On a rotary evaporator's drive head, this end cover holds one motor bearing, the vacuum seal and the whole condenser. All distances run from the motor's centre toward the condenser, which is the higher end by a slope of 19 to 29 degrees: the housing ends at 42 mm with a 67 mm bore, a 90 mm rim and three M3 threads on a 39.5 mm radius, evenly spaced with one at the top; the sealed bearing, 55 mm across, lies from 31 to 44 mm on a turning sleeve that ends at 45 mm; a PTFE seal 51.8 mm across seats at 54 mm, with a sprung lip 24.8 mm across that reaches back to 48.5 mm round a turning 20 mm tube; and a glass flange 51 mm across is drawn against the seal by a nut with a 68 x 2 thread that reaches back to 51 mm. Condenser and full receiver load it with an estimated 2.4 N m, vacuum adds about 30 N toward the motor, and solvent that seeps past the lip must not reach the bearing; 1,000 are made yearly.

Bearing, seal and condenser must share one axis, so I turn the shield from 6061 bar. Spigot and bearing seat open to the same side and can be cut in one chucking, which centres the bearing in the housing. Nickel plating protects the metal where condensate seeps through.

The spigot is 66.96 mm across and 11 mm long. The bearing's shoulder lies 0.2 mm behind its ring, so length errors between the two shields do not squeeze the bearings.

Toward the condenser, a boss carries the 68 x 2 thread, with a 4 mm relief where the threading tool runs out. Its 52 mm bore is 8 mm deep: it takes the seal and then centres the glass flange over 4 mm. An 8.3 mm web backs the seal against the nut's pull, and its 26 mm hole clears the lip's spring by 0.6 mm.

Behind the web is a 49 mm pocket. A 3 mm hole from its lower side out through the rim would not keep seepage off the bearing: it would span 43 to 46 mm, so it would cut 1.2 mm into the bearing's seat, and the slope would bring solvent onto the bearing before it drained. So the web reaches back to 45.7 mm, 0.7 mm short of the sleeve, with a groove 32 mm across in its hole from 46.7 to 49.7 mm, and a 3 mm hole leads from the groove's lower side, at 49 mm, out through the thread relief. Behind the groove the web's hole narrows to 22 mm, 1 mm clear of the tube: at 29 degrees, a 3 mm drop falling from the lip would touch the edge of a 26 mm hole and could run on to the bearing. The groove catches drips from the lip at every tilt; what creeps along the tube is left to the bearing's own seals.

The model, in OpenSCAD:

```openscad
// Seal shield. z = 0 is the motor's centre, the condenser lies toward -z,
// and +x is the side that points down.

$fn = 192;
eps = 0.01;

BARREL_HALF = 42;
SHIELD_T = 5;
SHIELD_SPIGOT = 11;
SHIELD_SCREW_R = 39.5;
SHIELD_SCREW_ANGLES = [60, 180, 300];
SHIELD_R = 46;
SHIELD_ROUND = 3;
BEARING_D = 55;
BEARING_W = 13;
BEARING_Z = 31;
STATOR_STEP = 67;
WEEP_D = 3;
WEEP_Z = -49;
WEEP_DEPTH = 31; // from the rim's edge to 1 mm inside the groove's floor
BOSS_END = -62;
SEAL_SEAT = -54;
SEAL_D = 52;

SEAT_R = BEARING_D / 2 + 0.01;
SEAT_Z = BEARING_Z + BEARING_W;
SPIGOT_Z = BARREL_HALF - SHIELD_SPIGOT;
SHIELD_Z = BARREL_HALF + SHIELD_T;

// (r, z) outlines
SEAL_SHIELD_OUT = [
    [32.5, BOSS_END],
    [34, BOSS_END + 1.5],
    [34, -SHIELD_Z - 4],
    [32.5, -SHIELD_Z - 4],
    [32.5, -SHIELD_Z],
    for (a = [-90 : 7.5 : 0])
        [SHIELD_R - SHIELD_ROUND + SHIELD_ROUND * cos(a),
         -SHIELD_Z + SHIELD_ROUND + SHIELD_ROUND * sin(a)],
    [SHIELD_R, -BARREL_HALF],
    [STATOR_STEP / 2 - 0.02, -BARREL_HALF],
    [STATOR_STEP / 2 - 0.02, -SPIGOT_Z - 1],
    [STATOR_STEP / 2 - 0.5, -SPIGOT_Z]
];
SEAL_SHIELD_IN = [
    [SEAT_R + 0.5, -SPIGOT_Z],
    [SEAT_R, -SPIGOT_Z - 1],
    [SEAT_R, -SEAT_Z - 0.2],
    [24.5, -SEAT_Z - 0.2],
    [24.5, -SEAT_Z - 1.7],
    [11, -SEAT_Z - 1.7],
    [11, -SEAT_Z - 2.7], // drip groove
    [16, -SEAT_Z - 2.7],
    [16, -SEAT_Z - 5.7],
    [13, -SEAT_Z - 5.7],
    [13, SEAL_SEAT],
    [SEAL_D / 2, SEAL_SEAT],
    [SEAL_D / 2, BOSS_END]
];

// Countersunk screw hole, its head at z = 0 and its shank upward.
module screw_hole() {
    translate([0, 0, -eps])
        cylinder(r = 1.7, h = SHIELD_T + 2 * eps);
    translate([0, 0, -eps])
        cylinder(r1 = 3.36 + eps, r2 = 1.7, h = 1.66 + eps);
}

module weep_hole() {
    translate([SHIELD_R - WEEP_DEPTH, 0, WEEP_Z])
        rotate([0, 90, 0])
            cylinder(d = WEEP_D, h = WEEP_DEPTH + eps);
}

difference() {
    rotate_extrude()
        polygon(concat(SEAL_SHIELD_OUT, SEAL_SHIELD_IN));

    for (a = SHIELD_SCREW_ANGLES)
        rotate([0, 0, a])
            translate([SHIELD_SCREW_R, 0, -SHIELD_Z])
                screw_hole();

    weep_hole(); // drains the groove through the thread relief
}
```
